While a spin coater runs, this guard covers the bowl, and the user watches the wafer and drops liquid on it from above. Datum: spindle axis, deck's upper face; y rearward.

- Deck: flat, with a 194 mm opening. The lid lies on it loose and is lifted straight off.
- Corner guides: inside faces 230 mm apart both ways, inside bend radius 1.5 mm, ending 5 mm above the deck.
- Liquid comes from a pipette up to 8 mm thick, on the axis.
- Knob: 11 mm stem at (0, 44), threaded M4 from below.
- Safety switch under the deck: worked by a ring magnet, 10 mm across and 2 thick, on top of the lid at (−88, −88), held by an M2 × 6 screw.
- A resting hand presses on the knob with 50 N.
- Vapour of photoresist and isopropanol; 15 to 35 °C.
- 120 a year.

Full view calls for a clear sheet, and acrylic can be laser-cut to shape with clean edges and no mould. Its limit is solvents: acetone attacks it and isopropanol can craze its cut edges, so it is washed with soapy water. Vapour and drips from the pipette reach those edges too, so once cut and tapped the lid is annealed at 80 °C for two hours and cooled slowly, to relieve the stress that lets them craze.

The lid is 228.5 mm square, which leaves 0.75 mm a side between the guides: it drops in easily, and the magnet still lands over its switch. Its 2 mm corners clear the guides' bends.

At 5 mm thick it ends flush with the guides. Taken as a round plate on the 194 mm opening, with the hand at its middle, it sees 3 × 50 / (2π × 5²) × (1.37 × ln(97 / 5.5) + 1) = 4.7 MPa. The knob's hole may triple that locally, still far below acrylic's strength of about 70 MPa.

The centre hole is 9 mm, just wider than the pipette. The knob's is 5 mm for an M4 screw, so the thread doesn't press on the acrylic. The magnet's screw is tapped into the sheet; a nut underneath would keep the lid from lying flat.

The model, in CadQuery:

```python
"""Lid."""

import cadquery as cq

LOOSE_HOLE = 5  # for M4, loose in plastic
LID_W, LID_T, LID_HOLE = 228.5, 5, 9
KNOB_AT = (0, 44)
MAGNET_AT = (-88, -88)
MAGNET_SCREW = 2

lid = (
    cq.Workplane("XY")
    .rect(LID_W, LID_W)
    .extrude(LID_T)
    .edges("|Z")
    .fillet(2)
)
lid = lid.cut(cq.Workplane("XY").circle(LID_HOLE / 2).extrude(LID_T))
lid = lid.cut(cq.Workplane("XY").center(*KNOB_AT).circle(LOOSE_HOLE / 2).extrude(LID_T))
lid = lid.cut(cq.Workplane("XY").center(*MAGNET_AT).circle(MAGNET_SCREW / 2).extrude(LID_T))  # M2

result = lid
```
